A wide, shallow drawer hangs at its sides under a desk's writing board and would skew if pushed at a corner. This piece steers the drawer's back along the middle of the case.

It goes between the rear face of a rail and the front face of the case's back, 290 apart. Both have a hole for an 8 × 30 dowel, 12.5 deep for 12 of its length, on the centre line and 7.5 below the board's sliding level. The board passes directly above, so nothing may rise over that level.

The drawer's back is 12 thick. Its upper edge runs 16 below the board's level, and it has a notch there 20.5 wide and 11 deep, with 3 mm corner radii. Over a stroke of 265.5 the back moves from 6 mm in front of the case's back toward the rail. Near full stroke a corner push gives 50 N sideways. We build 100 desks a year.

A straight bar is enough, sawn from planed hard maple, which wears well as a slide, with wax on its running faces. It is 20 wide in the 20.5 notch, so the drawer has 0.25 a side.

The height follows from the notch. The bar's top is level with the board's underside, and 24 mm of depth brings it 8 into the notch. Its square lower corners stay 3 above the notch's floor, clear of the radii there.

It is 289 long, 0.5 short at each end, so it fits between rail and back without forcing them apart. The notch stays on it over the whole stroke. Even with the 50 N at mid-length, bending is 50 × 289/4 over 24 × 20²/6 = 2.3 MPa.

A hole in each end, 8.1 wide and 18.5 deep, takes the long part of the dowel. Both are 7.5 below the top, so the bar fits either way round.

The part in FreeCAD (millimetres):

```python
"""Centre guide."""

import FreeCAD as App
import Part
from FreeCAD import Vector

CASE_Y = 216
STILE_D = 18
PANEL_Y = CASE_Y - STILE_D
DECK, RAIL_T = 90, 15  # the centre rail's top and thickness
PLAY = 0.5
RAIL_D = 124
GUIDE_Y = CASE_Y - RAIL_D
GUIDE_W = 20
DOWEL_D, DOWEL_L, DOWEL_IN = 8, 30, 12  # DOWEL_IN: its length in the face of a board
DOWEL_HOLE = DOWEL_D + 0.1
LONG_HOLE = DOWEL_L - DOWEL_IN + 0.5
RAIL_Z = DECK - RAIL_T / 2
STEER_L = PANEL_Y + GUIDE_Y - 2 * PLAY
STEER_H = 24

guide = Part.makeBox(
    GUIDE_W, STEER_L, STEER_H, Vector(-GUIDE_W / 2, -STEER_L / 2, -STEER_H)
)
for side in (-1, 1):
    hole = Part.makeCylinder(
        DOWEL_HOLE / 2,
        LONG_HOLE,
        Vector(0, side * STEER_L / 2, RAIL_Z - DECK),
        Vector(0, -side, 0),
    )
    guide = guide.cut(hole)

result = guide
Part.show(result)
```
